Background: the floor of a six-armed cargo aircraft's hub. It joins the arms to a cargo box below. Datum: hub centre on the top face, x right, y to the tail.
- Six arm brackets, 30 wide, at bearings 0, 60, ... 300 degrees. Reference radius 122 at 0 and 180, 162 at the others. Each has M3 threads 18 inside and 6 outside that radius, 7 to either side.
- Four M4 posts below at (±88, ±52).
- Battery guide, M3 clearance: (±50, −28), (±50, 100), (±26, −39.5).
- Power board, M3: (±22.5, −69.5) and (±22.5, −114.5). Camera, M3 clearance: (±24, −150); its cable grommet needs a 12 hole at (0, −131).
- A folded arm's heel, 26 wide, lands on this part's outer edge 21.5 outside the reference radius, with 1.1 kN when somebody leans on the arm.
- Hard landing: 650 N into the four posts.
- Outdoors; mass and price matter. 50 a year.

Many holes in one plane, low mass and a low price point to flat sheet. I rout and drill it from 2 mm carbon-epoxy laminate, which needs no tool of its own; phenolic laminate would cost much less, but it's too weak for a hard landing.

The outline is a hub with a round nose and six tabs, each 32 wide under a 30 wide bracket. Every tab ends exactly 21.5 outside its reference radius, so its edge is the folded arm's stop: 1,100 N on the 24 × 2 mm between its rounded corners is about 23 MPa.

Between the screw groups I cut rounded windows to save mass. Two beside each other on either flank leave a spoke running to the side arm. The outline's corners get 4 mm radii, so that a 3 mm cutter can follow the inward ones too.

The hard landing decides the material. I estimate 145 MPa in the webs, and phenolic laminate breaks at about 100 to 135 MPa in bending, so a plate of it would fail there. Carbon-epoxy laminate of the same thickness bears 400 MPa or more, over 2.7 times the estimate, and here it is worth its price. It also adds a little mass: at 1.6 g/cm³ instead of 1.4, the plate's 84.4 cm³ weigh about 135 g instead of 118 g.

Bare carbon corrodes aluminium in the wet, and the arm brackets and the posts are aluminium. Both faces and all cut edges therefore get a coat of epoxy varnish after drilling.

CAD program (build123d, mm):

```python
"""Lower plate. z = 0 is its underside; the datum's top face is at z = 2."""

import math
from build123d import *

M3_HOLE, M4_HOLE = 3.4, 4.5  # clearance holes
HOOP_Y = 52
HANGER_X = 88
LOWER_T = 2  # carbon-epoxy laminate, varnished; phenolic would break in a hard landing
NOSE_Y, PLATE_NOSE_R = -145, 33
PLATE_SIDE = [(84, -82), (100, -46), (100, 46), (84, 82), (38, 150), (38, 180)]
PLATE_R = 4  # corners, for a 3 mm router bit
BATTERY_Y = -35
BAY_BLOCK = 9
BAY_POSTS = [(s * 50, y) for s in (-1, 1) for y in (-28, 100)]
INLET_POSTS = [(s * 26, BATTERY_Y - BAY_BLOCK / 2) for s in (-1, 1)]  # the battery guide's front screws, which take the push when the battery is plugged in
BOARD_Y = -92
BOARD_HOLES = 45
BOARD_SCREWS = [(s * BOARD_HOLES / 2, BOARD_Y + t * BOARD_HOLES / 2) for s in (-1, 1) for t in (-1, 1)]
CAMERA_Y = -150
CAMERA_SCREW_X = 24
CAMERA_LEAD_Y, GROMMET_HOLE = -131, 12
ARMS = {"right": (0, 122, 12, -1), "rear right": (60, 162, -25, 1), "rear left": (120, 162, 99, -1),
        "left": (180, 122, -2, 1), "front left": (240, 162, 122, -1), "front right": (300, 162, -3, 1)}
BRACKET_W = 30
BRACKET_FEET = [(x, s * 7) for x in (-18, 6) for s in (-1, 1)]
BRACKET_HEADS = BRACKET_FEET[:2]
PIVOT_X = 24.5
HEEL_X = PIVOT_X - 3  # end of the plate's tab, on which the folded arm's heel lands
SIDES = (-1, 1)
QUARTERS = [(s, t) for s in SIDES for t in SIDES]
HANGERS = [(s * HANGER_X, t * HOOP_Y) for s, t in QUARTERS]


def both_sides(points):
    return [*points, *[(-x, y) for x, y in reversed(points)]]


def nosed_outline(side, nose_r):
    """A symmetric outline whose flanks run tangent into a round nose."""
    x, y = side[0][0], side[0][1] - NOSE_Y
    turn = math.atan2(y, x) - math.acos(nose_r / math.hypot(x, y))
    touch = (nose_r * math.cos(turn), NOSE_Y + nose_r * math.sin(turn))
    with BuildSketch() as outline:
        with BuildLine():
            Polyline(both_sides([touch, *side]))
            ThreePointArc((-touch[0], touch[1]), (0, NOSE_Y - nose_r), touch)
        make_face()
    return outline.sketch


def bracket_holes(spots):
    return [Rot(0, 0, bearing) * Pos(radius + x, y) for bearing, radius, *_ in ARMS.values() for x, y in spots]


def plate_outline(tab_end):
    """The hub's outline, with a tab for each arm bracket."""
    tab_l = 70
    with BuildSketch() as outline:
        add(nosed_outline(PLATE_SIDE, PLATE_NOSE_R))
        with Locations(*bracket_holes([(tab_end - tab_l / 2, 0)])):
            Rectangle(tab_l, BRACKET_W + 2)
        fillet([v for v in outline.vertices() if v.Y > NOSE_Y - 15 or abs(v.X) > PLATE_NOSE_R], PLATE_R)
        with GridLocations(148, 54, 2, 2):
            RectangleRounded(32, 38, 10, mode=Mode.SUBTRACT)  # a spoke runs to each side arm
        with Locations(*bracket_holes(BRACKET_HEADS), *[Pos(p) for p in BAY_POSTS + INLET_POSTS]):
            Circle(M3_HOLE / 2, mode=Mode.SUBTRACT)
    return outline.sketch


with BuildPart() as plate:
    with BuildSketch():
        add(plate_outline(HEEL_X))
        with Locations((0, 3), (0, 73)):
            RectangleRounded(56, 60, 10, mode=Mode.SUBTRACT)  # lightening windows
        with Locations((0, BOARD_Y)):
            RectangleRounded(32, 56, 10, mode=Mode.SUBTRACT)
        with Locations((-41, -78), (41, -78)):
            RectangleRounded(22, 64, 10, mode=Mode.SUBTRACT)
        with Locations((0, -46)):
            RectangleRounded(36, 20, 8, mode=Mode.SUBTRACT)
        with Locations((0, 141)):
            RectangleRounded(54, 56, 10, mode=Mode.SUBTRACT)
        with Locations((0, CAMERA_LEAD_Y)):
            Circle(GROMMET_HOLE / 2, mode=Mode.SUBTRACT)
    extrude(amount=LOWER_T)
    with Locations(*bracket_holes(BRACKET_FEET[2:]), *[Pos(p) for p in BOARD_SCREWS], *[Pos(s * CAMERA_SCREW_X, CAMERA_Y) for s in SIDES]):
        Hole(M3_HOLE / 2)
    with Locations(*HANGERS):
        Hole(M4_HOLE / 2)

result = plate.part
```
